Please design the insulating body of a 10 A mains inlet, IEC 60320 C14, turned on its side. Datum: the inlet's axis and the front face of the steel panel.

- Panel: 0.8 mm thick, with a slot 19.8 wide, open at the top, its sill 13.8 below the axis. A lid closes the slot later.
- Recess: 16.3 x 24.25 mm, 17 deep, its earth side to the left, its floor 14.5 behind the panel.
- Three brass blades, 4 wide and 2 thick: earth 2 mm left of the axis, line and neutral 2 mm right and 7 above and below. Just behind the floor they narrow to 3 mm, then widen to 5.6 within 2 mm.
- A block of data contacts, 10.4 long and 9.6 high, fills a window in the left wall, centred 8.4 behind the panel.
- Other parts begin 13 mm to either side.

Plugs push and pull with up to 60 N. The material must be flame retardant. 300,000 a year.

The body is PA6-GF30 V0, moulded over the three blades, so their waists lock into a floor 2.5 mm thick.

It slides down into the panel's slot and needs no screws. A bezel of 24.4 x 31.4 x 2.5 mm bears on the front and takes the plug's push. Ribs behind the panel take the pull. The gap between them is 0.95 mm for the 0.8 mm sheet. Each rib is 1.5 thick and 14.65 long, so half of 60 N shears it with 30 / 22 = 1.4 MPa.

The recess has its standard size at the floor and opens by 0.5° of draft to 16.6 x 24.55 at the mouth. The outside tapers the same way by the same angle, which keeps the wall at an even 1.5 mm. Two corners are chamfered on the earth side, as the standard asks.

The core forms bezel and recess; two slides form the ribs and the data window.

The model, in CadQuery:

```python
"""Inlet body."""

import math

import cadquery as cq

T = 0.8
DRAFT = 1
RECESS_W, RECESS_H, RECESS_DEPTH, RECESS_CHAMFER = 16.3, 24.25, 17, 4.8
BEZEL_W, BEZEL_H, BEZEL_T, INLET_WALL, INLET_FLOOR = 24.4, 31.4, 2.5, 1.5, 2.5
BLADE_W, BLADE_T, BLADE_PITCH, EARTH_OFFSET, BLADE_L = 4, 2, 14, 4, 12
BLADE_TAIL = 8.5
TAIL_W = 5.6
SEAT_W = RECESS_W + 2 * INLET_WALL + 0.5
FLOOR_Y = RECESS_DEPTH - BEZEL_T
DATA_Y = 8.4
DATA_L = 10.4
DATA_H = 9.6
BLADES = [(EARTH_OFFSET / 2, FLOOR_Y, -BLADE_PITCH / 2), (EARTH_OFFSET / 2, FLOOR_Y, BLADE_PITCH / 2), (-EARTH_OFFSET / 2, FLOOR_Y, 0)]
DATA_AT = (-RECESS_W / 2 - 0.1, DATA_Y, 0)


def front(y):
    return cq.Workplane("XZ", origin=(0, y, 0))


def recess(y, grow):
    """The outline of the C14 recess, on its side."""
    x, z, r, c = RECESS_W / 2, RECESS_H / 2, 2.5, RECESS_CHAMFER
    return (
        front(y)
        .moveTo(-x, c - z)
        .lineTo(c - x, -z)
        .lineTo(x - r, -z)
        .tangentArcPoint((x, r - z), relative=False)
        .lineTo(x, z - r)
        .tangentArcPoint((x - r, z), relative=False)
        .lineTo(c - x, z)
        .lineTo(-x, z - c)
        .close()
        .offset2D(grow)
        .val()
    )


def recess_block(y, depth, grow, taper=0.5):
    """The recess outline carried back from y, narrowing with the draft."""
    mouth = recess(y, grow)
    end = mouth.offset2D(-depth * math.tan(math.radians(taper)), "intersection")[0]
    end = end.moved(cq.Location((0, depth, 0)))
    return cq.Workplane(obj=cq.Solid.makeLoft([mouth, end], True))


def make_blade():
    half = [(BLADE_W / 2, -BLADE_L), (BLADE_W / 2, 0.2), (BLADE_W / 2 - 0.5, 1), (TAIL_W / 2, 2), (TAIL_W / 2, BLADE_TAIL)]
    return (
        cq.Workplane("XY")
        .polyline(half + [(-x, y) for x, y in reversed(half)])
        .close()
        .extrude(BLADE_T / 2, both=True)
    )


body = (
    front(0)
    .placeSketch(cq.Sketch().rect(BEZEL_W, BEZEL_H).vertices().fillet(1.8))
    .extrude(BEZEL_T, taper=DRAFT)
    .faces("<Y")
    .edges()
    .fillet(0.5)
)
body = body.union(recess_block(0, FLOOR_Y + INLET_FLOOR, INLET_WALL + 0.15))

# ribs behind the panel
ribs = front(T + 0.15).rect(SEAT_W + 2, RECESS_H - 2 * RECESS_CHAMFER).extrude(-INLET_WALL)
body = body.union(ribs)

body = body.cut(recess_block(-BEZEL_T, RECESS_DEPTH, 0.15))

# window of the data block
body = body.cut(cq.Workplane("XY").box(4 * INLET_WALL, DATA_L, DATA_H).translate(DATA_AT))

blade = make_blade()
for at in BLADES:
    body = body.cut(blade.translate(at))

result = body
```
